Behind the motor of a robot joint we need a plate that carries the rear rotor bearing, the brake magnet, the encoder readers and the circuit board. Three per robot, 450 a year.

Datum: the housing's shoulder, z = 0, in a 108 bore; angles from the cable side.
- Bearing 25 x 37 x 7 at z = -2.8 to 4.2, preloaded from behind by a wave washer 0.7 high.
- Turning parts: rotor face, 51 across, at -3.5; a spacer of 28.5 through the middle; friction washers from 6.7 up.
- Four M4 studs on a 96 circle at 45 degrees, into the housing.
- Brake magnet at 90 degrees: two M3 screws at radius 34, 16 to either side. Its 4 mm pin stem slides at radius 31.5 and takes about 80 N sideways.
- Readers at -90 degrees: two M3 at radius 37, 8.5 to either side, and a 2 mm peg between them.
- Motor leads and bus wires pass at 0 degrees, radius 36 to 52, 20 wide.

The rotor runs true only if the bearing is concentric with the housing. So the 107.9 rim and the 37 bearing seat are turned in one chucking, from 6061-T6.

The plate is 6 mm thick, which ends it 0.7 below the friction washers. That is less than the bearing needs, so a 44 mm boss reaches 2.8 mm towards the motor and stops 0.7 short of the rotor. At the back of the seat a lip 1.1 thick, with a 30 opening, holds the wave washer and lets the spacer through.

The M4 studs pass through 4.5 holes and clamp the plate to the shoulder. Magnet and readers screw into M3 threads in the plate itself. A 4.2 hole guides the pin's stem: with 3.5 mm of it engaged, 80 N gives under 6 MPa on average. The peg's hole sets the readers' place.

On the cable side a milled notch, 24 wide and open to the rim, starts at radius 33, so wires can be laid in from the side.

The part in CadQuery (millimetres):

```python
"""Large carrier plate. The housing's shoulder, z = 0 in the brief, lies at z = 37 here; x points to the cable side."""

import cadquery as cq

front = -65
# coupling
m = 4
way = (49.2, 8, 24, 28)
# output
bearing = (60, 90, 13)
retainer = (110, 6)
hub_t = 3
# reducer, size 25
spline = (85, 10)
cup = (63.5, 22)
# rotor and motor
bulkhead = 12
ball = (25, 37, 7)
race = 28.8
stator = (85, 63, 23)
winding = 5.5
# carrier plate, brake, encoders
plate = (108, 6)
plate_boss = 44
posts = 4
post_r = 48
pin = (31.5, 4, 10)
solenoid_screw = (34, 16)
unit_m = 3
unit_screw = (37, 8.5)

SPIGOT_PLAY = 0.1
WAVE_T = 0.7
PEG = 2
CLEAR = {2: 2.4, 2.5: 2.9, 3: 3.4, 4: 4.5, 5: 5.5, 6: 6.6, 8: 9}
SIGNS = (-1, 1)

# the stack, from the output to the carrier plate
bearing_z = front + retainer[1]
hub_z = bearing_z + bearing[2]
cup_z = hub_z + hub_t
spline_z = cup_z + cup[1]
wall_z = spline_z + spline[1]
motor_z = wall_z + bulkhead
stack_z = motor_z + 1 + winding
plate_z = stack_z + stator[2] + winding + 1
plate_top = plate_z + plate[1]
rear_z = plate_top - 1.1 - WAVE_T - ball[2]

# (diameter, z) along the outside and the bore, both rising
d, lip = plate[0] - SPIGOT_PLAY, rear_z + ball[2] + WAVE_T
outside = [(plate_boss, rear_z), (plate_boss, plate_z), (d - 0.8, plate_z), (d, plate_z + 0.4), (d, plate_top)]
inside = [
    (ball[1] + 0.82, rear_z), (ball[1] + 0.02, rear_z + 0.4), (ball[1] + 0.02, lip),
    (race + 1.2, lip), (race + 1.2, plate_top),
]

# the brake lies on the +y side, the encoder readers on the -y side
solenoid_points = [(s * solenoid_screw[1], solenoid_screw[0]) for s in SIGNS]
unit_points = [(s * unit_screw[1], -unit_screw[0]) for s in SIGNS]

part = (
    cq.Workplane("XZ")
    .polyline([(d / 2, z) for d, z in outside + inside[::-1]])
    .close()
    .revolve(360, (0, 0, 0), (0, 1, 0))
    .faces(">Z")
    .workplane()
    .polarArray(post_r, 180 / posts, 360, posts)
    .hole(CLEAR[m])
    .pushPoints(solenoid_points + unit_points)  # solenoid and encoder readers
    .hole(unit_m)
    .pushPoints([(0, pin[0])])  # guides the stem of the brake pin
    .hole(pin[1] + 0.2)
    .pushPoints([(0, -unit_screw[0])])  # locates the readers
    .hole(PEG)
)

# notch for the bus and the motor's leads
notch = (
    cq.Workplane("XY", origin=(stator[1] / 2 + 1.5 + plate[0] / 4, 0, plate_z))
    .box(plate[0] / 2, way[2], plate[1], centered=(True, True, False))
    .edges("|Z")
    .fillet(3.5)
)

result = part.cut(notch)
```
